- Fixed arm of a robot figure, about 250 long, hanging outward; it has no joint. 20 a year.
- Datum: the robot's upright axis and the floor; x to its right, y forward.
- Torso: a curved 4 mm plastic wall with two 14.3 holes, at about (104, 51, 732) and (112, 54, 704). Both run inward and rise at 27°.
- Inside, a clamp fits over whatever comes through the holes, and seats 18 in from the skin, measured along them. M5 screws are driven from there, along the holes.
- Hand: tip near (243, 86, 554), nothing beyond 290 from the axis.
- Load: a visitor pushes the tip forward with 100 N.
- Humid air, wiped down often.

The arm must sit tight on a doubly curved wall and be held from inside. At twenty a year it is printed in PA12 powder and painted; its root is shaped to the torso's own surface with a 0.15 mm gap.

Two 14 mm bosses pass through the wall, 18 mm long, each with a headed M5 insert in its end. The push acts 212 mm from them: 100 N × 0.212 m = 21 N m. About 8.5 N m of this twists the arm round the bosses' axes, which are 21 mm apart. With half of the push, one boss takes about 450 N: 3 N/mm² of shear in the nylon, and 8 N/mm² of bearing on the torso wall. The rest rocks the arm forward and pulls on the screws.

The root is left solid. The lower arm is hollow with a wall of about 3 mm, to save weight and powder. A 10 mm hole lets the loose powder out, and opens on the face against the torso, where nobody sees it. It slopes down into the hollow, so if it stayed open, water that creeps into the joint would run into the hand and have no way out. Once the powder is out, and before the arm is fitted, the hole is therefore closed with a 10 mm nylon plug, 15 long, bedded in polyurethane sealant and sunk below the face. More sealant fills the slanting mouth and is wiped level with the face, so that nothing stands out into the 0.15 mm gap and no water gathers over the plug.

CAD program (CadQuery, mm):

```python
"""Right arm."""

import math
import cadquery as cq

HEADED_INSERT, INSERT_HEAD_T = {4: (5.6, 8.2, 7.1), 5: (6.4, 9.5, 7.9)}, 1  # heat-set inserts: hole, length, head; their knurls, 0.7 wider than the hole, are left off
LEAD_IN = 0.5


def polar(radius, angle):
    return radius * math.cos(math.radians(angle)), radius * math.sin(math.radians(angle))


DECK_Z, DECK_T = 181, 4
DECK_TOP = DECK_Z + DECK_T
GAP = 100
PLATE_Z, PLATE_T = DECK_TOP + GAP, 4
PLATE_TOP = PLATE_Z + PLATE_T
BODY_Y = 15
PAN_H = 27
SOLE_Z = PLATE_TOP + PAN_H
SOLE_T = 6
TORSO_Z, NECK_Z, NECK_Y = SOLE_Z + SOLE_T, 775, 48
LEAN = (NECK_Y - BODY_Y) / (NECK_Z - TORSO_Z)
TORSO_SIZES = [  # height, half width, half depth, fullness
    (275, 213, 162, 3.2), (318, 212, 162, 3.0), (355, 211, 167, 2.6), (392, 214, 175, 2.3), (435, 217, 181, 2.2), (480, 211, 178, 2.2),
    (530, 192, 165, 2.2), (590, 162, 143, 2.2), (660, 129, 116, 2.2), (715, 109, 99, 2.2), (775, 93, 86, 2.2), (800, 89, 83, 2.2)]
TORSO_ROWS = [(z, half, BODY_Y + LEAN * (z - TORSO_Z) - deep, BODY_Y + LEAN * (z - TORSO_Z) + deep, n, n) for z, half, deep, n in TORSO_SIZES]
SHOULDER_AT, HAND_AT = (86, 48, 748), (243, 86, 554)
ARM_ROWS = [  # along the arm, half thickness, rear, front, fullness
    (-25, 12, -20, 20, 2, 2), (30, 19, -28, 28, 2, 2), (95, 22, -30, 30, 2, 2), (150, 27, -33, 33, 2, 2), (200, 31, -35, 35, 2, 2),
    (230, 27, -31, 31, 2, 2), (247, 16, -19, 19, 2, 2), (253, 2, -2, 2, 2, 2)]
ARM_ROOM_ROWS = [  # the hollow inside
    (112, 18, -25, 25, 2, 2), (128, 21, -28, 28, 2, 2), (150, 24, -30, 30, 2, 2), (200, 28, -32, 32, 2, 2),
    (229, 24, -28, 28, 2, 2), (244, 13, -16, 16, 2, 2), (249, 2, -2, 2, 2, 2)]
ARM_DRAIN = 10
ARM_DRAIN_AT = (108, 56, 686)
ARM_BOLTS = ((51, 732), (54, 704))
FIT_GAP = 0.15
ARM_RISE = 27
ARM_BOSS_D = 14
ARM_BOSS_L = 18
ARM_BOSS_ROOT = 8
ARM_WAY = cq.Vector(HAND_AT) - cq.Vector(SHOULDER_AT)
ARM = cq.Plane(origin=SHOULDER_AT, xDir=cq.Vector(0, 1, 0).cross(ARM_WAY), normal=ARM_WAY)


def fair(rows, count):
    """That many rows at even steps on a smooth curve through the given ones."""
    steps = [math.dist(a[:4], b[:4]) ** 0.75 for a, b in zip(rows, rows[1:])]
    rates = [[(v - u) / h for u, v in zip(a, b)] for a, b, h in zip(rows, rows[1:], steps)]
    slopes = [rates[0], *([(p * k + q * h) / (h + k) for p, q in zip(a, b)] for a, b, h, k in zip(rates, rates[1:], steps, steps[1:])), rates[-1]]
    out = []
    for i in range(count):
        s, k = i * sum(steps) / (count - 1), 0
        while k < len(steps) - 1 and s > steps[k]:
            s, k = s - steps[k], k + 1
        t, h = s / steps[k], steps[k]
        out.append([(1 + 2 * t) * (1 - t) ** 2 * a + t * (1 - t) ** 2 * h * p + t * t * (3 - 2 * t) * b + t * t * (t - 1) * h * q
            for a, b, p, q in zip(rows[k], rows[k + 1], slopes[k], slopes[k + 1])])
    return out


def oval(z, half, y0, y1, below, above, around):
    """Points round one row: fullness 2 is an ellipse, 3 a well-filled oval."""
    points = []
    for k in range(around):
        c, s = polar(1, 360 * k / around - 90)
        n = above if s > 0 else below
        r = (abs(c) ** n + abs(s) ** n) ** (1 / n)
        points.append(cq.Vector(half * c / r, (y0 + y1) / 2 + (y1 - y0) / 2 * s / r, z))
    return points


def closed(points):
    return cq.Wire.assembleEdges([cq.Edge.makeSpline(points, periodic=True, parameters=list(range(len(points) + 1)))])


def lofted(rows, inset=0, count=20, around=32):
    """The loft along z through the rows, or the surface that lies inset inside it."""
    rings, wires = [oval(*row, around) for row in fair(rows, count)], []
    for i, ring in enumerate(rings):
        before, after = rings[max(i - 1, 0)], rings[min(i + 1, count - 1)]
        points = [p - (ring[(k + 1) % around] - ring[k - 1]).cross(after[k] - before[k]).normalized() * inset for k, p in enumerate(ring)]
        if i in (0, count - 1):
            level = sum(q.z for q in points) / around
            points = [cq.Vector(p.x, p.y, level) for p in points]
        wires.append(closed(points))
    return cq.Solid.makeLoft(wires)


def seat(body, y, z):
    """The frame on the right side of the skin at that y and height, with z pointing in and up."""
    chord = cq.Edge.makeLine(cq.Vector(300, y, z), cq.Vector(0, y, z)).intersect(body)
    x = max(vertex.X for vertex in chord.Vertices())
    across, up = polar(1, 180 - ARM_RISE)
    return cq.Plane(origin=(x, y, z), normal=(across, 0, up)).location


BELLY = lofted(TORSO_ROWS)
ARM_SEATS = [seat(BELLY, y, z) for y, z in ARM_BOLTS]  # z points in and up


def insert_hole(size):
    """The seat of a headed insert, down from the origin; its head lies flush."""
    hole, length, head = HEADED_INSERT[size]
    return (
        cq.Workplane("XY").circle(hole / 2).extrude(-(length + 2))
        .union(cq.Workplane("XY").circle(head / 2).extrude(-INSERT_HEAD_T))
    )


def make_right_arm():
    outside, room = lofted(ARM_ROWS, count=20, around=16), lofted(ARM_ROOM_ROWS, count=16, around=16)
    torso = lofted(TORSO_ROWS, -FIT_GAP)
    drain = ARM.toWorldCoords((0, 0, ARM_ROOM_ROWS[2][0])) - cq.Vector(ARM_DRAIN_AT)
    boss = (
        cq.Workplane("XY").circle(ARM_BOSS_D / 2).extrude(-(ARM_BOSS_L + ARM_BOSS_ROOT))
        .faces(">Z").edges().chamfer(LEAD_IN)
    )
    arm = (
        cq.Workplane(obj=outside.moved(ARM.location))
        .cut(cq.Workplane(obj=torso))
        # lets the powder out, and is then plugged and sealed
        .cut(cq.Workplane(cq.Plane(origin=ARM_DRAIN_AT, normal=drain)).circle(ARM_DRAIN / 2).extrude(drain.Length))
        .cut(cq.Workplane(obj=room.moved(ARM.location)))
    )
    tips = [frame * cq.Location(cq.Vector(0, 0, ARM_BOSS_L)) for frame in ARM_SEATS]
    for tip in tips:  # bosses for heat-set inserts
        arm = arm.union(cq.Workplane(obj=boss.val().moved(tip)))
    for tip in tips:
        arm = arm.cut(cq.Workplane(obj=insert_hole(5).val().moved(tip)))
    return arm


result = make_right_arm()
```
